- Carries the camera behind the clear dome of an underwater robot, and keeps light from the electronics out of the picture.
- Datum: the tube's axis; y up.
- It lies against the inner end of a ring with a 66 mm bore. The ring has two M2.5 threads at x = ±33.8, y = 12.3.
- The tube round it has an 80 mm bore.
- Camera: 32 x 32 mm board, 16 g, on the side away from the dome. It has 1.5 mm spacers and holes for M2 screws on a 26 mm square. The 18 mm lens barrel points forward on the axis.
- Dry air inside a sealed hull, with bright daylight from the front.
- Only 10 a year.

The plate has to close a 66 mm opening and slide into an 80 mm tube. A disc of 78 mm does both, with 1 mm of clearance all round and metal outside the ring's screws.

A lens hole of 20 mm passes the 18 mm barrel. Matt black paint stops the plate from showing as a reflection in the dome.

The camera weighs 16 g, so strength does not set the thickness. The threads do: 3 mm of 5052-H32 gives the four M2 screws enough depth without nuts on the dome side. The disc is laser cut, and the threads are drilled and tapped in a jig. Two 2.9 mm holes take the screws into the ring.

CAD program (CadQuery, mm):

```python
"""Camera plate."""

import math
import cadquery as cq

CLEAR_M2_5 = 2.9
RACK_R = 36  # the radius on which the ring's two screws lie
RACK_ANGLE = 20
CAMERA_PLATE_D = 78
CAMERA_PLATE_T = 3
CAMERA_HOLES = 26
LENS_HOLE = 20


def polar(r, angle):
    return r * math.cos(math.radians(angle)), r * math.sin(math.radians(angle))


def both(points):
    return [(s * x, y) for x, y in points for s in (1, -1)]


plate = (
    cq.Workplane("XY")
    .circle(CAMERA_PLATE_D / 2)
    .circle(LENS_HOLE / 2)
    .extrude(-CAMERA_PLATE_T)
    .pushPoints(both([polar(RACK_R, RACK_ANGLE)]))
    .hole(CLEAR_M2_5)
    .rarray(CAMERA_HOLES, CAMERA_HOLES, 2, 2)
    .hole(2)
)

result = plate
```
